Spent grease from the lowest gearbox of a printing robot collects in a sump in the middle of its cast base, and this part leads it to the side, where a fitter can reach it. Taking the centre of the base's underside as datum, the sump's floor lies between 156 and 176 mm up and is threaded M16 right through; a Ø90 hole opens below it, the foot's edge is 280 mm to the side, a bought clamp for Ø16 hangs at 262 mm with its centre 12 mm below the underside, and the floor plate lies 48 mm below. The outlet takes an M10 × 1 taper plug, 8 mm long, turned with a 5 mm key; the sump should drain fully, and 20 are needed a year.

Thread and clamp both call for Ø16, so one bent steel tube does the whole job without a joint. Its 9 mm bore is the tapping size for M10 × 1, so the outlet is simply tapped, 10 mm deep. Under the M16 thread's root, about 2.3 mm of wall remains.

The upper end stops 2 mm below the sump's floor, so no rim holds grease back. The 20 mm thread has no shoulder: the pipe is screwed in until its long leg points at the clamp, and since nothing is drawn tight, a sealing threadlocker on the thread keeps grease from creeping past it. One 90° bend of 40 mm radius fits the Ø90 hole and passes 4 mm below its rim. The leg's centre runs 12 mm under the base and ends 300 mm out, 20 mm clear of the foot, where a key reaches the plug. S235 bends cold, and blackening is enough indoors.

The part in FreeCAD (millimetres):

```python
"""Drain pipe."""

import FreeCAD as App
import Part
from FreeCAD import Vector

DRAIN_D = 9
DRAIN_PLUG = (10, 8)
PIPE_D = 16
PIPE_TOP = 174
PIPE_BEND = 40
PIPE_END = -300
PIPE_LOW = -PIPE_D / 2 - 4


def bent_rod(d, corners, radius):
    """Two straight legs joined by a square bend."""
    first, corner, last = [Vector(x, 0, z) for x, z in corners]
    way_in = (corner - first).normalize()
    way_out = (last - corner).normalize()
    start = corner - way_in * radius
    end = corner + way_out * radius
    centre = start + way_out * radius

    leg_in = Part.makeCylinder(d / 2, (start - first).Length, first, way_in)
    disc = Part.Face(Part.Wire(Part.Circle(start, way_in, d / 2).toShape()))
    bend = disc.revolve(centre, way_in.cross(way_out), 90)
    leg_out = Part.makeCylinder(d / 2, (last - end).Length, end, way_out)
    return leg_in.multiFuse([bend, leg_out]).removeSplitter()


def bent_tube(d, bore, corners, radius):
    """Bent in one plane; corners are (x, z)."""
    return bent_rod(d, corners, radius).cut(bent_rod(bore, corners, radius))


PIPE_PATH = [(0, PIPE_TOP), (0, PIPE_LOW), (PIPE_END, PIPE_LOW)]
PIPE_TAP = Part.makeCylinder(DRAIN_PLUG[0] / 2, DRAIN_PLUG[1] + 2, Vector(PIPE_END, 0, PIPE_LOW), Vector(1, 0, 0))

part = bent_tube(PIPE_D, DRAIN_D, PIPE_PATH, PIPE_BEND)
part = part.cut(PIPE_TAP)

result = part
Part.show(result)
```
